The video antenna of our racing quadcopter sits at the tail. It should lean back 45 to 50°, so that it stands upright in fast flight.

Antenna: round head 10.6 to 11 mm across and up to 11.5 mm long, on a thin coax with a small plug that passes a 4 mm hole. Pilots replace it without tools.

It mounts on the upper deck, a 2 mm sheet. From the deck's centre, y rearward:
- The tail has two ears, up to 29.1 mm across, ending at y = 29.2. A notch between them starts at y = 22 and is 11.3 mm wide at 23.6; a 3.5 mm coax slot runs forward from it.
- Button screws with 5.7 mm heads go in at (±11.25, 25.25), after the holder is on.
- Below the sheet, 6.5 mm is free above the boards, but for a 5 mm standoff under each of the two screws.

It must take 50 N from above without screws of its own. Make 400 a year, in red.

Two loops slide over the ears from behind, before the deck goes onto its standoffs, and the screw heads then stand 0.08 mm behind them and lock the holder. Two jaws under the sheet carry the overhanging load from above. They press by 0.1 mm at their tips, clear the sheet by 0.3 mm behind these, and touch it again at their roots. They reach 5.5 mm below it.

The antenna sits in an oval cage leaned back 47°. Its bore is 11.5 mm, with three ribs that grip an 11 mm head by 0.15 mm each. Two lips 10.4 mm apart snap over the head, and a 1 mm slit through the back of the rim lets the sides spring. The plug drops through a 4 mm hole, and the coax runs between the jaws.

Such a shape would need a costly mould, so it is nylon powder printed in PA12, loops flat, and dyed red. The cage's windows save mass and let the powder out. Its small corners have little reserve at 50 N and need a test.

The part in build123d (millimetres):

```python
"""Antenna holder."""

import math
from build123d import *

POST_ACROSS, POST_ALONG = 22.5, 50.5  # between the standoffs
POST_X, POST_Y = POST_ACROSS / 2, POST_ALONG / 2
PLATE_T = 2
EAR_X, EAR_Y = 14.7, 27.2
TOP_EAR = [(12.8, 12, 20), (EAR_X, EAR_Y, 2), (9, 29.8, 2)]
COAX_SLOT_W = 3.5
TAIL_NOTCH = [(5.8, 23.4, 3), (COAX_SLOT_W / 2, 22, 2)]
PRINT_PLAY, LEAD_IN = 0.25, 0.4  # on each side
SHEET_PLAY = 0.3  # clear of the top plate: below it between the jaws' tips and roots, above it at the ears' thin corners
RIB_R, NIP = 0.5, 0.1  # the ribs' radius; the jaws' tips are drawn so far into the sheet they grip
STRAP = [(0, 24.2, 4), (4.3, 22.9, 6), (16.6, 14.4, 1.7), (16.6, 18.9, 1.2), (8.2, 23.6, 1), (8.2, 28, 3), (6, 30.5, 0)]  # half
STRAP_T, STRAP_EDGE_R = 2.3, 3
STRAP_UNDER = 2.2
COAX_GAP, COAX_FLARE = 7.2, 12  # between the jaws, opening downward by so many degrees a side
JAW_TIP_Y, JAW_ROOT_Y = 13, 24  # two jaws under the top plate carry the cage's overhang
JAW_RELIEF_Y = 16  # from here to their roots, jaws and loops clear the plate's underside
ROOF_BEARS_Y, ROOF_RELIEF_Y = 20, 22.5  # the loops lie on the plate up to the first, and clear it from the second
JAW_PLAN = [(8.4, JAW_TIP_Y, 1.5), (8.4, 29, 6), (4, 36, 0)]  # half
JAW_BELLY = [(JAW_TIP_Y, -4.2, 0), (23, -7.5, 8), (32, -7.5, 3), (36, -2, 0), (30, 0, 0), (JAW_TIP_Y, -1, 0)]  # y, z
CAGE_TILT, CAGE_Y, CAGE_EDGE_R = 47, 31.2, 1.2
CAGE = [(-4.4, 11.5, 11), (-0.4, 17.4, 15.2), (14.2, 16.4, 14.6)]  # along its axis, width, depth
ANTENNA_D, ANTENNA_NIP = 11, 0.15  # lollipop antenna, pressed on each of three ribs
CAGE_BORE, COAX_D, CAGE_FLOOR_DIP = ANTENNA_D + 2 * PRINT_PLAY, 4, 1  # a U.FL plug passes
CAGE_WINDOW = (0.4, 12.1)  # from, to; the far window mirrors the near one
CAGE_BAR_W, CAGE_POST_FRONT, CAGE_WINDOW_R = 4.2, 0.8, 1.2
CAGE_SLOT_W = (5.2, 4)  # at the floor, under the rim
CAGE_SLIT = 1  # through the back of the rim, so that the sides spring
LIP_GAP, LIP_W, LIP_RAMP = 10.4, 3, 1.8  # a lip on each side snaps over a head of 10.6 to 11
ON_FLOOR = (Align.CENTER, Align.CENTER, Align.MIN)
HANGING = (Align.CENTER, Align.CENTER, Align.MAX)


def both_sides(half):
    """The corners of a whole outline from those at x >= 0."""
    return half + [(-x, y, r) for x, y, r in reversed(half) if x]


def outline(corners):
    """A face of straights and tangent arcs, from corners (x, y, radius)."""
    points = [Vector(x, y) for x, y, _ in corners]
    bends = []
    for k, (here, (_, _, radius)) in enumerate(zip(points, corners)):
        back, on = (points[k - 1] - here).normalized(), (points[(k + 1) % len(points)] - here).normalized()
        reach = radius / math.tan(math.radians(back.get_angle(on)) / 2)
        bends.append((here + back * reach, -back, here + on * reach))
    with BuildSketch(mode=Mode.PRIVATE) as sketch:
        with BuildLine():
            for (_, _, last), (start, heading, end) in zip(bends[-1:] + bends, bends):
                if (start - last).length > 1e-6:
                    Line(last, start)
                if (end - start).length > 1e-6:
                    TangentArc(start, end, tangent=heading)
        make_face()
    face = sketch.face()
    return face if face.normal_at().Z > 0 else -face


tilt = math.radians(CAGE_TILT)
cage = Plane((0, CAGE_Y, 0), x_dir=(1, 0, 0), z_dir=(0, math.sin(tilt), math.cos(tilt)))
facing = Plane(cage.origin, x_dir=(1, 0, 0), z_dir=-cage.y_dir)  # through the cage's axis, looking forward
low, high = CAGE_WINDOW
neck, mouth, width = CAGE[0][0], CAGE[-1][0], CAGE[1][1]
with BuildPart(mode=Mode.PRIVATE) as cup:  # an oval cage on a tapered neck
    for along, across, depth in CAGE:
        with BuildSketch(cage.offset(along)):
            Ellipse(across / 2, depth / 2)
    loft(ruled=True)
    fillet(cup.faces().sort_by(Axis(cage.origin, cage.z_dir))[-1].edges(), CAGE_EDGE_R)
with BuildPart(mode=Mode.PRIVATE) as windows:
    with Locations(facing.offset(CAGE_POST_FRONT)):
        with Locations([(side * (CAGE_BAR_W + width) / 2, (low + high) / 2) for side in (1, -1)]):
            Box(width, high - low, width, align=ON_FLOOR)
    fillet(windows.edges(), CAGE_WINDOW_R)
with BuildPart(mode=Mode.PRIVATE) as jaws:
    extrude(Plane.YZ * outline(JAW_BELLY), POST_X, both=True)
    extrude(outline(both_sides(JAW_PLAN)), CAGE_Y, both=True, mode=Mode.INTERSECT)
# Way for the ears: the holder slides on from behind, and the rear screws' heads lock it
with BuildPart(mode=Mode.PRIVATE) as way:
    side = EAR_X + PRINT_PLAY
    ear = [(side, 0, 0), (side, CAGE_Y, 0), *[(x - PRINT_PLAY, y + PRINT_PLAY, 0) for x, y, _ in (TOP_EAR[-1], *TAIL_NOTCH)]]
    extrude(outline(both_sides(ear)), 2 * PLATE_T, both=True)
    # The plate is sprung between the jaws' tips and roots below and the loops above; the roof lifts off the ears' thin corners
    bite = [(0, 0, 0), (JAW_TIP_Y, -PLATE_T - LEAD_IN, 0), (JAW_TIP_Y + 3 * LEAD_IN, NIP - PLATE_T, 0),
            (JAW_RELIEF_Y, -PLATE_T - SHEET_PLAY, 0), (ROOF_RELIEF_Y, -PLATE_T - SHEET_PLAY, 0), (JAW_ROOT_Y, -PLATE_T, 0),
            (CAGE_Y, -PLATE_T, 0), (CAGE_Y, SHEET_PLAY + 2 * NIP, 0), (POST_Y, SHEET_PLAY, 0),
            (ROOF_RELIEF_Y, SHEET_PLAY, 0), (ROOF_BEARS_Y, 0, 0)]
    extrude(Plane.YZ * outline(bite), side, both=True, mode=Mode.INTERSECT)
with BuildPart() as holder:
    # A loop round each rear ear of the top plate and a jaw under it, with a way for the coax between them
    reach = max(x for x, _, _ in STRAP)
    loops = [(reach, -PLATE_T - STRAP_UNDER, STRAP_EDGE_R), (reach, STRAP_T, STRAP_EDGE_R)]
    extrude(Plane.XZ * outline(both_sides(loops)), -2 * CAGE_Y)
    extrude(outline(both_sides(STRAP)), CAGE_Y, both=True, mode=Mode.INTERSECT)
    add(jaws.part)
    flared = COAX_GAP / 2 + CAGE_Y * math.tan(math.radians(COAX_FLARE))
    extrude(Plane.XZ * outline(both_sides([(flared, -CAGE_Y, 0), (COAX_GAP / 2, 0, 0)])), -2 * CAGE_Y, mode=Mode.SUBTRACT)
    add(cup.part)
    # Room for the antenna, which is pushed in from above between three ribs
    with BuildSketch(cage):
        Circle(CAGE_BORE / 2)
        with PolarLocations(ANTENNA_D / 2 - ANTENNA_NIP + RIB_R, 3, start_angle=-90):
            Circle(RIB_R, mode=Mode.SUBTRACT)
    extrude(amount=mouth, mode=Mode.SUBTRACT)
    with Locations(cage.offset(mouth)):
        Cone(CAGE_BORE / 2 - 2 * LEAD_IN, CAGE_BORE / 2 + PRINT_PLAY, 4 * LEAD_IN, align=HANGING, mode=Mode.SUBTRACT)
    with Locations(cage):
        Cone(COAX_D / 2, ANTENNA_D / 2 - RIB_R, CAGE_FLOOR_DIP, align=HANGING, mode=Mode.SUBTRACT)
        Cylinder(COAX_D / 2, -2 * neck, align=HANGING, mode=Mode.SUBTRACT)
    # Two lips in the mouth, ramped both ways
    wall = CAGE_BORE / 2 + 2 * PRINT_PLAY
    with BuildSketch(facing.offset(CAGE_POST_FRONT)):
        Polygon((LIP_GAP / 2, mouth - LIP_RAMP), (wall, mouth - 2 * LIP_RAMP), (wall, mouth), align=None)
        mirror(about=Plane.YZ)
    extrude(amount=-LIP_W)
    # Two windows beside the front bar, and a slot at the back that is slit through the rim
    add(windows.part, mode=Mode.SUBTRACT)
    slot = [(CAGE_SLOT_W[0] / 2, low, CAGE_WINDOW_R), (CAGE_SLOT_W[1] / 2, high, CAGE_WINDOW_R)]
    extrude(facing * outline(both_sides(slot)), -width, mode=Mode.SUBTRACT)
    with BuildSketch(facing):
        with Locations((0, high)):
            Rectangle(CAGE_SLIT, mouth)
    extrude(amount=-width, mode=Mode.SUBTRACT)
    add(way.part, mode=Mode.SUBTRACT)

result = holder.part
```
